The rear cap closes an electric cylinder, holds the bearing of its screw and carries the motor adapter.

Take the face against the body as datum, rearward positive. The body has a 42 mm H8 bore and M6 threads on a 38 mm square. The bearing is 34 mm across and lies from 6 to 26 mm; its outer ring has a 27 mm bore. A ring nut, M36 x 1 and 7.9 mm long, clamps it from the body's side. In front of that nut sits a rubbery buffer ring, 37 mm across with a 38.2 x 1 mm bead, its back at -2 mm.

The adapter bears at 31 mm on a 35 d11 pilot, 4 mm long. The screw heads are 10 mm across and 22 mm long, and must end just below that face. An 18 mm locknut is tightened from behind with a socket.

The bearing brings 6,020 N either way. The body is 53.5 mm square. Quantity is 1,000 a year, for dry halls.

Screw and body bore must share one axis, so the shape follows from the turning. I saw 6061-T6 square bar and turn the spigot, ring nut thread and bearing seat in one chucking. The outline and screw holes are milled, and the cap is anodised.

The spigot is 41.96 mm across and 4 mm long. Rearward thrust lands on a shoulder with a 28 mm opening, which touches only the bearing's outer ring: about 240 mm², or 25 MPa. The same opening lets the locknut's socket through and leaves the pilot a 3.4 mm wall.

A relief 2 mm long ends the M36 thread before the bearing seat. The buffer snaps into a 38.6 mm groove in the spigot's end.

Counterbores of 11 mm, 22.2 mm deep, sink the heads by 0.2 mm. They leave 8.8 mm of metal under each head and 4.4 mm beside the bearing seat.

The model, in build123d:

```python
"""Rear cap."""

from math import sqrt
from build123d import *

BODY = 54
CORNER_R = 6
FLUTE_DEPTH = 1  # top and bottom are sunk between the beads that sensor holders clip over
FLUTE_BLEND_R = 8
BOLT_SQUARE = 38  # ISO 15552 TG
REAR_CAP_L = 31
LEAD_IN = 0.5
EDGE = 0.3
BORE_D = 42
PILOT_D = 35 - 0.15  # ISO 15552 B and BA: 35 d11, 34.76 to 34.92
SPIGOT_D, SPIGOT_L = BORE_D - 0.04, 4  # f7
BUFFER_D = 37
BUFFER_SINK = 2
BUFFER_GROOVE_D = 38.6
BUFFER_GROOVE_W = 1.1
COUNTERBORE_D = 11
BOLT_HOLE_D = 6.6
HEAD_SINK = 0.2
HEAD_L = 22
BEARING_D, BEARING_L, BEARING_AT = 34, 20, 6  # seat H6
REAR_PILOT_L, ABUTMENT_D = 4, 28
RING_NUT_D = 36
RING_RELIEF_D = 36.4
RING_RELIEF_L = 2
COUNTERBORE_DEPTH = HEAD_L + HEAD_SINK
BOLT_PLACES = [(sx * BOLT_SQUARE / 2, sy * BOLT_SQUARE / 2) for sx, sy in ((1, 1), (-1, 1), (-1, -1), (1, -1))]


def half_section(*corners):
    """Half of a round piece's section from (diameter, z) corners; a third number is a chamfer, or if negative a radius."""
    with BuildSketch() as section:
        Polygon(*[(d / 2, z) for d, z, *_ in corners], align=None)
        for d, z, *size in corners:
            if size:
                (chamfer if size[0] > 0 else fillet)(section.vertices().sort_by_distance((d / 2, z))[0], abs(size[0]))
    return Plane.XZ * section.sketch


def bead_points(inset=0):
    """One corner of the outline: the end of the flat side, the bead's end, the start of the sunk face."""
    half, r = BODY / 2 - inset, CORNER_R - inset
    centre = Vector(half - r, half - r)
    rise = r + FLUTE_BLEND_R - FLUTE_DEPTH
    run = sqrt((r + FLUTE_BLEND_R) ** 2 - rise**2)
    tangent = centre + Vector(-run, rise).normalized() * r
    return (half, half - r), (tangent.X, tangent.Y), (half - r - run, half - FLUTE_DEPTH)


def body_outline(inset=0):
    side, tangent, flute = bead_points(inset)
    with BuildSketch() as outline:
        with BuildLine():
            Line((side[0], 0), side)
            RadiusArc(side, tangent, -(CORNER_R - inset))
            RadiusArc(tangent, flute, FLUTE_BLEND_R)
            Line(flute, (0, flute[1]))
            mirror(about=Plane.YZ)
            mirror(about=Plane.XZ)
        make_face()
    return outline.sketch


end, floor = REAR_CAP_L + REAR_PILOT_L, -SPIGOT_L + BUFFER_SINK
with BuildPart() as cap:
    extrude(body_outline(), REAR_CAP_L)
    chamfer(cap.edges().group_by(Axis.Z)[-1], EDGE)
    # spigot, and the pilot that centres a motor adapter
    revolve(half_section(
        (0, -SPIGOT_L), (SPIGOT_D, -SPIGOT_L, LEAD_IN), (SPIGOT_D, 0), (PILOT_D, 0), (PILOT_D, end, LEAD_IN), (0, end)), Axis.Z)
    # buffer recess with its groove, ring nut thread with its relief, bearing seat and abutment
    revolve(half_section(
        (0, -SPIGOT_L), (BUFFER_D + 2 * EDGE, -SPIGOT_L), (BUFFER_D, -SPIGOT_L + EDGE), (BUFFER_D, floor - BUFFER_GROOVE_W),
        (BUFFER_GROOVE_D, floor - BUFFER_GROOVE_W), (BUFFER_GROOVE_D, floor), (RING_NUT_D, floor),
        (RING_NUT_D, BEARING_AT - RING_RELIEF_L), (RING_RELIEF_D, BEARING_AT - RING_RELIEF_L), (RING_RELIEF_D, BEARING_AT),
        (BEARING_D, BEARING_AT, LEAD_IN), (BEARING_D, BEARING_AT + BEARING_L), (ABUTMENT_D, BEARING_AT + BEARING_L),
        (ABUTMENT_D, end - EDGE), (ABUTMENT_D + 2 * EDGE, end), (0, end)), Axis.Z, mode=Mode.SUBTRACT)
    with Locations(Plane.XY.offset(REAR_CAP_L)):
        with Locations(*BOLT_PLACES):
            CounterBoreHole(BOLT_HOLE_D / 2, COUNTERBORE_D / 2, COUNTERBORE_DEPTH, REAR_CAP_L)
            CounterSinkHole(BOLT_HOLE_D / 2, COUNTERBORE_D / 2 + EDGE, HEAD_L, 90)

result = cap.part
```
